Nine ejectors side by side draw the air through our vacuum tower. Each has a jet, 6 mm across at its tip with a 3 mm bore, that blows compressed air at 5.5 bar into the piece you are to design. Surrounding air must be drawn in with it, and the mixture blown out through the wall.

The wall is a bar 20 mm thick, with an M24 × 1.5 hole right through for each ejector, 68 mm apart. The jet is on the hole's axis; its tip is 110 mm from the bar's inner face. There is 17 mm of room above the axis and 20 below. Outside the bar nothing may project.

Together the nine should draw 0.12 m³/s, and their jets add 0.07. The air is filtered and carries a little oil. That makes 45 pieces a year.

Each ejector passes (0.12 + 0.07) / 9 = 0.021 m³/s. A 13 mm throat takes that at about 160 m/s, half the speed of sound. It runs straight for 66 mm, five diameters, so that jet and drawn air can mix.

The mouth opens to 24 mm to let air in round the 6 mm jet. After the throat the bore widens to 18 mm over 50 mm, under 3 degrees a side, so the flow slows without breaking away from the wall.

The piece is 128 mm long: 108 mm inside the bar, which leaves 2 mm to the jet, and 20 mm through it, ending flush. The body is 28 mm and shoulders against the bar's inner face. A relief behind the M24 × 1.5 thread lets it seat fully.

Filtered air and light load suit aluminium 6061. It is turned from bar, with the tapers bored from both ends.

CAD program (CadQuery, mm):

```python
"""Venturi. Air enters at z = 0 and leaves through the threaded end."""

import cadquery as cq

LID_BAR = 20
VENTURI_D = 28
VENTURI_L = 128
VENTURI_THREAD = 24

shoulder = VENTURI_L - LID_BAR
edge = 1
groove_r = (VENTURI_THREAD - 2.4) / 2

# (radius, z) with z rising
outer = [
    (VENTURI_D / 2 - edge, 0),
    (VENTURI_D / 2, edge),
    (VENTURI_D / 2, shoulder),
    (groove_r, shoulder),
    (groove_r, shoulder + 3),
    (VENTURI_THREAD / 2, shoulder + 3),
    (VENTURI_THREAD / 2, VENTURI_L - edge),
    (VENTURI_THREAD / 2 - edge, VENTURI_L),
]
inner = [(12, 0), (6.5, 12), (6.5, VENTURI_L - 50), (9, VENTURI_L)]

venturi = (
    cq.Workplane("XZ")
    .polyline(outer + inner[::-1])
    .close()
    .revolve(360, (0, 0, 0), (0, 1, 0))
)

result = venturi
```
